- Keeps people and gateposts away from the end of a seedling tray that slides from side to side on a rice planter.
- One on each side, 200 a year.
- Datum: x runs back from the rear face of the frame's cross beam, y outward from the machine's centre line, height 0 at the beam's middle.
- The beam is 50 mm square steel and ends at y = 880.
- The tray's end sweeps out to y = 1,070. Its parts reach back to x = 331 and down to height 20.
- Planting arms turn inside y = 770, behind the tray.
- Overall machine width is limited to y = 1,250.
- Someone may lean on the outer rear corner with 500 N.
- Constant mud and water.

The guard has to surround a moving corner from a single support, so I bend one tube, 22 x 3 mm in S355. It lies against the beam's rear face from y = 760 to the beam's end, which gives 120 mm for welding. Then it runs out to y = 1,120, back to x = 345 and in again to y = 950.

The outer run's inside face is at 1,109, 39 mm beyond the tray. The return closes the rear corner, turns the open end away from people and stays 180 mm from the arms.

With 500 N on the rear corner, the section at the beam's end sees 120 N m of bending and 167 N m of torsion. On a modulus of 753 mm³ that combines to 250 MPa, under the yield of 355.

Both bends have a 45 mm radius, about twice the diameter, and lie in one plane. Turned over, the same piece fits the other side.

The part in CadQuery (millimetres):

```python
"""Planter guard. x is counted from the machine's front axle: the beam's rear face is at x = 1840. y and z are as in the brief."""

import cadquery as cq

GUARD_TUBE = (22, 3, 45)
SIDE_GUARD = [(1851, 760, 0), (1851, 1120, 0), (2185, 1120, 0), (2185, 950, 0)]

d, wall, radius = GUARD_TUBE
path = cq.Wire.makePolygon([cq.Vector(*p) for p in SIDE_GUARD]).fillet(radius)

result = (
    cq.Workplane("XZ", origin=SIDE_GUARD[0])
    .circle(d / 2)
    .circle(d / 2 - wall)
    .sweep(path)
)
```
